- The foot of a small vacuum regulator: it carries the valve above it and leads the air out sideways to the supply.
- Datum: the stand's floor, z = 0, and the regulator's vertical axis.
- Floor: 2 mm sheet with two 4.2 mm holes, 13 mm either side of the axis, for 3.5 x 9.5 tapping screws from below.
- Above: a housing with a G1/4 shank 6.5 long. Its shoulder, 19.2 across, lands at z = 23. A union nut of 40 diameter turns above z = 24.
- Side: an adapter with the same shank, on a horizontal axis at z = 12, square to the line of the screws. Its shoulder lands 20 mm from the axis.
- Each shoulder seals on an O-ring 13 x 1.5.
- Clear air way at least 4 mm.
- Loads: full vacuum inside; 30 N along the side port when a hose is pushed on.
- Room: 39 mm from the axis to the stand's back.
- Indoor air, ethanol wipes. 3,000 a year.

Two threaded ports have to meet inside a stiff foot. Glass-filled PP, injection moulded, resists ethanol and holds a thread. The ports are cored, then drilled and tapped in a jig, which avoids two unscrewing cores in one tool.

The foot is 46 mm across. A 30 N push at 12 mm height tips it about its far edge, 23 mm from the screws, so the two screws share 30 × 12/23 = 16 N. Their bosses have holes 8.5 mm deep for the 7.5 mm of screw that passes the floor.

The block is hollowed from below and by a ring round the top port, which leaves walls of about 3 mm and avoids sink marks. Each port has a recess 1.2 mm deep, so the 1.5 mm O-ring is squeezed 20% when the shoulder lands. Threads run 8.6 mm deep for the 6.5 mm shanks. The air turns the corner through a 5 mm bore.

The model, in OpenSCAD:

```openscad
// Valve base.

$fn = 96;
eps = 0.01;

G14_R = 13.16 / 2;
SEAT_D = 16.8;          // recess of an O-ring 13 x 1.5 under a shoulder
SEAT_H = 1.2;
SCREW_Y = 13;
BASE_D = 46;
BASE_TOP_D = 36;
BASE_H = 23;
BASE_WEB = 9;
SUPPLY_Z = 12;
SUPPLY_X = 20;
TAP_L = 8.6;
TAP_DRILL = [11.8, 10.7];       // diameter, depth

// mouth, direction, bore, depth
BASE_PORTS = [
    [[SUPPLY_X, 0, SUPPLY_Z], [0, -90, 0], 5, SUPPLY_X - 3],
    [[0, 0, BASE_H], [180, 0, 0], 9, BASE_H - BASE_WEB]
];
tapped = true;

foot = BASE_D / 2;
wall = BASE_TOP_D / 2;
web = BASE_WEB + 3;

function xy(p) = [p[0], p[1]];

// Arc that rounds the convex corner p between a and b of a counterclockwise outline.
function corner(a, p, b, r, steps = 12) =
    let (
        u = (a - p) / norm(a - p),
        v = (b - p) / norm(b - p),
        half = acos(u * v) / 2,
        c = p + (u + v) / norm(u + v) * r / sin(half),
        t = p + u * r / tan(half) - c,
        start = atan2(t[1], t[0]),
        sweep = 180 - 2 * half
    )
    [for (i = [0 : steps])
        c + r * [cos(start + sweep * i / steps), sin(start + sweep * i / steps)]];

// Revolves the outline [radius, height] about Z; a third number rounds that corner.
module turned(points) {
    n = len(points);
    rotate_extrude()
        polygon([for (i = [0 : n - 1])
            let (p = points[i])
            each len(p) > 2
                ? corner(xy(points[(i + n - 1) % n]), xy(p), xy(points[(i + 1) % n]), p[2])
                : [p]]);
}

module body() {
    turned([
        [0, BASE_WEB - 2.5], [8, BASE_WEB - 2.5], [8.8, BASE_WEB], [15, BASE_WEB],
        [15.2, 7], [foot - 5.2, 6.5], [foot - 3.2, 0], [foot, 0], [foot - 0.03, 1.5],
        [foot - 2.5, 9.5, 0.6], [wall, 10], [wall - 0.3, BASE_H - 0.5, 2],
        [wall - 3, BASE_H - 0.5], [wall - 3.2, web], [9.9, web], [9.7, BASE_H], [0, BASE_H]
    ]);

    translate([SUPPLY_X, 0, SUPPLY_Z])
        rotate([0, -90, 0])
            cylinder(r = 9.6, h = SUPPLY_X - 7);

    // the port's face runs down to the floor
    translate([SUPPLY_X - 3, 0, 0])
        rotate([90, 0, 90])
            linear_extrude(3) {
                polygon([[-10.4, 0], [10.4, 0], [10.2, SUPPLY_Z], [-10.2, SUPPLY_Z]]);
                translate([0, SUPPLY_Z])
                    circle(10.2);
            }

    // screw bosses
    for (y = [-SCREW_Y, SCREW_Y])
        translate([0, y, 0])
            cylinder(r1 = 3.5, r2 = 3.7, h = BASE_WEB + 1);
}

// both ports are cored, then drilled and tapped G1/4
module port_cut(bore, depth) {
    translate([0, 0, -eps])
        cylinder(d = SEAT_D, h = SEAT_H + eps);
    cylinder(r1 = 5.5, r2 = 5.3, h = TAP_DRILL[1] - 1);
    cylinder(r1 = bore / 2 + 0.2, r2 = bore / 2, h = depth);
    if (tapped) {
        cylinder(r = G14_R, h = TAP_L);
        rotate_extrude()
            polygon([
                [0, 0], [TAP_DRILL[0] / 2, 0], [TAP_DRILL[0] / 2, TAP_DRILL[1]],
                [0, TAP_DRILL[1] + 0.3 * TAP_DRILL[0]]
            ]);
    }
}

difference() {
    body();

    translate([SUPPLY_X, -15, -eps])
        cube([10, 30, BASE_H + 2 * eps]);

    for (y = [-SCREW_Y, SCREW_Y])
        translate([0, y, -eps])
            cylinder(r = 1.4, h = BASE_WEB - 0.5 + eps);

    for (port = BASE_PORTS)
        translate(port[0])
            rotate(port[1])
                port_cut(port[2], port[3]);
}
```
